The bending wrist of a prosthetic hand is locked by a bolt that travels with the hand. This part stays with the forearm and gives the bolt its places. Origin on the hinge pin; y toward the palm, z toward the fingers.

- Hinge pin: 6 mm.
- Bolt: parallel to the pin, 10.5 mm from it. Pushed one way it shows a 3.96 mm diameter here, and must lock. Pushed the other way it shows 2.4 mm, and must swing freely.
- Locked positions, measured from z toward the palm: -45°, 0°, 25°, 50° and 75°.
- A 2.5 mm dowel in the forearm's lug, at y 4.6, z -8, stops the part turning.
- A 4 mm coil spring passes through at y 0, z -11.7.
- Room: 3.1 mm between lug and fork; 14.6 mm above the pin, 17 mm below.
- Torque: 3.0 N m in any locked position.
- 300 a year.

3.0 N m at 10.5 mm puts 286 N on the bolt. Five 4.1 mm holes lock it, joined by an arc slot 2.7 mm wide in which its thin part runs.

The slot cuts into each hole, so toward the slot the locked bolt bears only on the shoulders beside it, 0.63 mm deep on either side. In a plate 3 mm thick that is 286 N / 3.8 mm² = 76 MPa, on edges that are used at every setting. I therefore take 42CrMo4 and harden it. The thickness leaves 0.1 mm of running room.

The outline is a 14.2 mm radius about the pin, drawn down to a foot round the spring. This leaves 1.65 mm outside the holes and clears the fork by 0.4 mm. The dowel, 9.2 mm from the pin, takes 325 N.

It is a flat profile, so it is laser cut. The sheet's tolerance and the warp from hardening could use up the 0.1 mm of running room, so it is cut from thicker sheet, and both faces are ground after hardening to bring it to 3 mm. The two close holes, for pin and dowel, are finished after hardening.

The part in CadQuery (millimetres):

```python
"""Catch plate. Pinned to the lug. Its holes lock the wrist; the bolt's waist runs in the slot between them, and the walls of the end holes stop it, 4.6 degrees past the last locked positions.

Here x is toward the palm and y toward the fingers, with the hinge pin at (0, 20); z runs from the fork to the lug."""

import math
import cadquery as cq

PIN_FIT = 0.02  # play of the plate's hole over the dowel
DOWEL_D = 2.5
LATCH_T = 1
LATCH_TAB = (24.5, 3.6, 8.2)
PIP_COLLAR = 0.5
LATCH_SPRING, LATCH_SPRING_Z = (0.5, 4, 2 * (LATCH_TAB[0] - LATCH_T - PIP_COLLAR)), 8.3  # wire, outside, fitted length
WRIST_Z = 20
WRIST_PIN_D = 6
WRIST_RANGE = (-45, 75)
CATCH_R = 10.5
CATCH_D = 4
CATCH_WAIST = 2.4
CATCH_PLATE_T, CATCH_PLATE_R, CATCH_PLATE_PIN, CATCH_STEPS = 3, 14.2, (4.6, 12), (-45, 0, 25, 50, 75)


def polar(radius, angle, about=(0, 0)):
    return (about[0] + radius * math.cos(math.radians(angle)), about[1] + radius * math.sin(math.radians(angle)))


WRIST = (0, WRIST_Z)
SPRING = (0, LATCH_SPRING_Z)
SPRING_END_R = 4.8
CATCH_HOLES = [polar(CATCH_R, 90 - step, WRIST) for step in CATCH_STEPS]

# The straight sides touch both round ends at this angle
side = -math.degrees(math.asin((CATCH_PLATE_R - SPRING_END_R) / (WRIST_Z - LATCH_SPRING_Z)))

# The slot's square ends lie inside the end holes
first, last = 90 - WRIST_RANGE[1], 90 - WRIST_RANGE[0]
middle = (first + last) / 2
inner = CATCH_R - (CATCH_WAIST + 0.3) / 2
outer = CATCH_R + (CATCH_WAIST + 0.3) / 2

plate = (
    cq.Workplane("XY")
    .moveTo(*polar(SPRING_END_R, side, SPRING))
    .lineTo(*polar(CATCH_PLATE_R, side, WRIST))
    .threePointArc(polar(CATCH_PLATE_R, 90, WRIST), polar(CATCH_PLATE_R, 180 - side, WRIST))
    .lineTo(*polar(SPRING_END_R, 180 - side, SPRING))
    .threePointArc(polar(SPRING_END_R, -90, SPRING), polar(SPRING_END_R, side, SPRING))
    .close()
    .extrude(CATCH_PLATE_T)
)

track = (
    cq.Workplane("XY")
    .moveTo(*polar(inner, first, WRIST))
    .lineTo(*polar(outer, first, WRIST))
    .threePointArc(polar(outer, middle, WRIST), polar(outer, last, WRIST))
    .lineTo(*polar(inner, last, WRIST))
    .threePointArc(polar(inner, middle, WRIST), polar(inner, first, WRIST))
    .close()
    .extrude(CATCH_PLATE_T)
)

result = (
    plate.cut(track)
    .faces(">Z")
    .workplane(origin=(0, 0, 0))
    .pushPoints(CATCH_HOLES)
    .hole(CATCH_D + 0.1)
    .pushPoints([WRIST])
    .hole(WRIST_PIN_D + 0.03)
    .pushPoints([CATCH_PLATE_PIN])
    .hole(DOWEL_D + PIN_FIT)
    .pushPoints([SPRING])
    .hole(LATCH_SPRING[1] + 0.6)
)
```
